Lights under a toy aircraft's arms show the pilot which way it points. Each needs a window piece that passes the light, closes the opening and holds the lamp.

Datum: middle of the opening on the arm's outer skin, x along the arm, z up. The skin rises outward at 10.8°.

- Opening: 22.3 mm along x and 5.6 mm wide, growing inward by 2.5° a side.
- Inside, a rib crosses each end. Its top edge is 5 mm above the skin there.
- Lamp: 3 mm LED, 5.2 mm long with its 3.8 x 1 mm flange, standing upright with its dome down and leads up.
- The flat skin beside the opening allows a part up to 10 mm wide.
- Pushed in from below without tools or screws; stays in through a 1 m fall.
- Outdoor use; 400,000 pieces yearly.

Clear, tough and able to flex once: that points to polycarbonate, moulded with a polished face.

The face is a 1.3 mm plate, 9 mm across at its middle, so it laps the long sides of the opening and rests on the skin. It is cut off straight at 22 mm. That leaves the barbs of the two end clips open from below, and the tool's face half can form them without slides.

Each clip is 1 mm thick and 3.6 mm wide, and hooks over its rib with 0.2 mm to spare. On the way in, its barb is pressed back about 0.65 mm. Over 5.2 mm of length that strains the root by 1.5 x 1 x 0.65 / 5.2² = 3.6%. This is acceptable for one push but high for repeated ones, so a lens is not meant to come out often.

A round seat in the middle, 4.1 mm high with a 3.1 mm hole, carries the LED by its flange and keeps it upright on the sloping plate. The hole is 0.1 mm wider than the lamp and doesn't grip it, so a dab of hot melt at the flange must keep it from lifting out. About 1 mm of plastic remains in front of the lamp.

The model, in CadQuery:

```python
"""Lens."""

import math
import cadquery as cq

SLIGHT_DRAFT = 0.7  # on bosses, ribs and tubes
PLAY = 0.1  # a side, between mouldings
LEAD_IN = 0.3
POD_BOTTOM = -6
BELLY = -14
KEEL = ((46, BELLY), (88, POD_BOTTOM))  # the belly rises between these
LENS_L = 22
LENS_OVAL = 30
LENS_W = 9
LENS_T = 1.3
LENS_EDGE = [(0, 0), (0.8, 0.1), (LENS_T, 0.6)]  # (depth, inset)
KEEL_SLOPE = (POD_BOTTOM - BELLY) / (KEEL[1][0] - KEEL[0][0])
CLIP_W = 3.6
CLIP_T = 1
CLIP_H = 5
CLIP_LEAN = 0.3
CLIP_BARB = 0.5
CLIP_NOSE = 2.4
CLIP_TIP = 0.45
CLIP_PLAY = 0.2
LED_D = 3
LED_FLANGE_H = 1
LED_H = 5.2
LED_SEAT_D, LED_SEAT_H = 5.1, 4.1


def post(x, y, d, start, end):
    """A boss or core pin that is d across at its end and grows toward its start."""
    length = abs(end - start)
    root_r = d / 2 + length * math.tan(math.radians(SLIGHT_DRAFT))
    return cq.Solid.makeCone(root_r, d / 2, length, cq.Vector(x, y, start), cq.Vector(0, 0, end - start))


seat = cq.Plane(origin=(0, 0, 0), xDir=(1, 0, KEEL_SLOPE), normal=(-KEEL_SLOPE, 0, 1))
sections = [
    cq.Sketch()
    .ellipse(LENS_OVAL / 2 - inset, LENS_W / 2 - inset)
    .rect(LENS_L * math.hypot(1, KEEL_SLOPE) - 2 * inset - depth / 2, 2 * LENS_W, mode="i")
    .moved(cq.Location(cq.Vector(0, 0, -depth)))
    for depth, inset in LENS_EDGE
]
lens = cq.Workplane(seat).placeSketch(*sections).loft(ruled=True)

for way in (1, -1):  # clips
    root, end = way * KEEL_SLOPE * LENS_L / 2, way * LENS_L / 2
    catch = root + CLIP_H + CLIP_PLAY
    hook = [
        (0, 0),
        (CLIP_BARB, 0),
        (CLIP_BARB, LEAD_IN),
        (CLIP_TIP - CLIP_T - PLAY, CLIP_NOSE),
        (-CLIP_T - PLAY, CLIP_NOSE),
    ]
    clip = (
        cq.Workplane("XZ")
        .polyline([
            (end, root),
            *[(end + way * (CLIP_LEAN + x), catch + z) for x, z in hook],
            (end - way * CLIP_T, root - 2 * LEAD_IN),
        ])
        .close()
        .extrude(CLIP_W / 2, both=True)
    )
    lens = lens.union(clip)

lens = (
    lens.union(cq.Workplane(obj=post(0, 0, LED_SEAT_D, -LENS_T / 2, LED_SEAT_H)))
    .copyWorkplane(cq.Workplane("XY", origin=(0, 0, LED_SEAT_H)))
    .cskHole(LED_D + PLAY, LED_D + LEAD_IN, 60, depth=LED_H - LED_FLANGE_H + PLAY)
)

result = lens
```
